A laser seam tracker looks at the joint just ahead of a robot's welding torch, and this part carries it on the torch's neck. The neck is a smooth 28 mm cylinder, 37 mm long. From its axis, the tracker's foot sits 39 mm out, where one M8 thread draws it against a flat that lies 8 mm to the side of the centre line. The tracker weighs 0.9 kg with its centre about 100 mm from the neck. At 3 g that makes 26 N and 2.6 Nm about the neck.

The fitter must be able to turn and shift the tracker along the neck, then lock it without marking the neck. Heat and spatter are close by. Build 900 a year.

Free turning and shifting, then a firm hold without marks, points to a slit clamp. The bore is 28 mm with a 4 mm slit, and one M5 screw through two ears closes it. At a preload of 5.5 kN and friction of 0.15 it holds 5,500 x 0.15 x 0.028 = 23 Nm, well over the 2.6 Nm of the tracker.

I make it 16 mm thick, less than half of the neck's smooth length, so 21 mm is left for setting. About 7 mm of metal stands round the bore at the sides.

The head of the M5 screw sets how far out the ears go. It is 8.5 mm wide and must sit flat, but the ear's flat ends 17.85 mm from the axis, where the radius at its root begins. Centred at 21 mm, the head would reach in to 16.75 mm, and its edge would land almost 0.2 mm up that radius. So both M5 holes are 22.5 mm from the axis, and the ears reach 29 mm. The head then covers 18.25 to 26.75 mm, on a flat that runs from 17.85 to 27 mm. If the screw leans inward by the 0.25 mm of play in its 5.5 mm hole, 0.15 mm is still left before the radius.

The arm itself is 16 mm wide and reaches 48 mm from the axis, just past the M8 hole. The screw passes right through and pulls the tracker's foot on to the flat side. Large radii blend the arm into the clamp.

All of this is one outline with a few cross holes, so it is milled from 6061-T6 plate.

The part in build123d (millimetres):

```python
"""Tracker arm."""

import math
from collections import namedtuple
from build123d import *

PITCH = {3: 0.5, 4: 0.7, 5: 0.8, 6: 1, 8: 1.25, 10: 1.5, 12: 1.5, 16: 2, 20: 1.5, 36: 1.5}
CLEAR = {3: 3.4, 4: 4.5, 5: 5.5, 6: 6.6, 8: 9, 10: 11}
LEAD_IN = 0.5
TORCH_NECK = 28
TRACKER_ARM_T = 16
HERE = Location()
FRONT = Plane.XZ.location
CUT = Mode.SUBTRACT


def facing(at, out, across=None):
    """The frame of a face: z points out of it."""
    return Plane(origin=at, z_dir=out, x_dir=across or ((0, 1, 0) if out[0] else (1, 0, 0))).location


def up(z):
    return Pos(0, 0, z)


def corners(w, h, r=None, x=0, y=0):
    return [(x + i * w / 2, y + j * h / 2, *([r] if r else [])) for i, j in ((1, 1), (-1, 1), (-1, -1), (1, -1))]


TOP = (0, 1, 0)
UNDER = (0, -1, 0)
Holes = namedtuple("Holes", "on spots d depth kind head sink", defaults=("clear", 0, 0))
MIDDLE = [(0, 0)]
TRACKER_ARM_HOLES = {
    # far enough out for the screw's head to clear the radius at the ear's root
    "ear": Holes(facing((-22.5, -10, 0), UNDER), MIDDLE, CLEAR[5], 8), "pinch": Holes(facing((-22.5, 10, 0), TOP), MIDDLE, 5, 8, "tap through"),
    "tracker": Holes(facing((39, -8, 0), UNDER), MIDDLE, CLEAR[8], 16)}
SLIT = 4


def closed(arcs):
    """A face bounded by these arcs (start, middle, end) or points, joined by straight lines."""
    edges = []
    for this, following in zip(arcs, arcs[1:] + arcs[:1]):
        if len(this) == 3:
            edges.append(Edge.make_three_point_arc(*this))
        if (Vector(this[-1]) - Vector(following[0])).length > 1e-6:
            edges.append(Edge.make_line(this[-1], following[0]))
    return Face(Wire(edges))


def outline(points):
    """A polygon; a third number rounds that corner."""
    arcs = []
    for before, (x, y, *r), after in zip(points[-1:] + points[:-1], points, points[1:] + points[:1]):
        p = Vector(x, y)
        a, b = (Vector(*before[:2]) - p).normalized(), (Vector(*after[:2]) - p).normalized()
        half = math.radians(a.get_angle(b)) / 2
        arcs.append([p + a * (r[0] / math.tan(half)), p + (a + b).normalized() * (r[0] / math.sin(half) - r[0]), p + b * (r[0] / math.tan(half))] if r else [p])
    return closed(arcs)


def prism(sketch, z0, z1, on=HERE, mode=Mode.ADD):
    sketch = outline(sketch) if isinstance(sketch, list) else sketch
    extrude(on * up(z0) * sketch, z1 - z0, dir=on.z_axis.direction, mode=mode)


def turned(profile, on=HERE, mode=Mode.ADD):
    """Revolves a profile of (radius, z) about the frame's z."""
    revolve(on * FRONT * (outline(profile) if isinstance(profile, list) else profile), on.z_axis, mode=mode)


def seat(d, depth, on, above=0):
    """A bored seat with its lead-in."""
    turned([(0, -depth), (d / 2, -depth), (d / 2, -LEAD_IN), (d / 2 + LEAD_IN, 0), (d / 2 + LEAD_IN, above + 0.1), (0, above + 0.1)], on, CUT)


def drilled_depth(holes):
    return holes.depth + {"tap": 2 * PITCH.get(holes.d, 0), "ream": 0.8}.get(holes.kind, 0)


def drill(*patterns):
    for h in patterns:
        steps = [(h.head, h.sink)] * bool(h.head) + [(h.d, h.depth)]
        steps += [(h.d - PITCH[h.d] if h.kind == "tap" else h.d - 0.2, drilled_depth(h))] if h.kind in ("tap", "ream") else []
        profile = [(d / 2, -z) for (d, end), start in zip(steps, [0] + [z for _, z in steps]) for z in (start, end)]
        tool = Solid.revolve(FRONT * outline([(0, 0), *profile, (0, profile[-1][1])]), 360, Axis.Z)
        add([h.on * Pos(x, y) * tool for x, y in h.spots], mode=CUT)


TRACKER_ARM = [(48, -8, 2), (48, 8, 2), (21, 8, 6), (11, 21, 14), (-11, 21, 12), (-15.5, 10, 3.5), (-29, 10, 2), (-29, -10, 2), (-15.5, -10, 3.5), (-11, -21, 12), (11, -21, 14), (21, -8, 6)]

with BuildPart() as part:
    prism(TRACKER_ARM, -TRACKER_ARM_T / 2, TRACKER_ARM_T / 2)
    seat(TORCH_NECK, TRACKER_ARM_T, up(TRACKER_ARM_T / 2))
    prism(corners(30, SLIT, x=-20), -TRACKER_ARM_T, TRACKER_ARM_T, mode=CUT)
    drill(*TRACKER_ARM_HOLES.values())

result = part.part
```
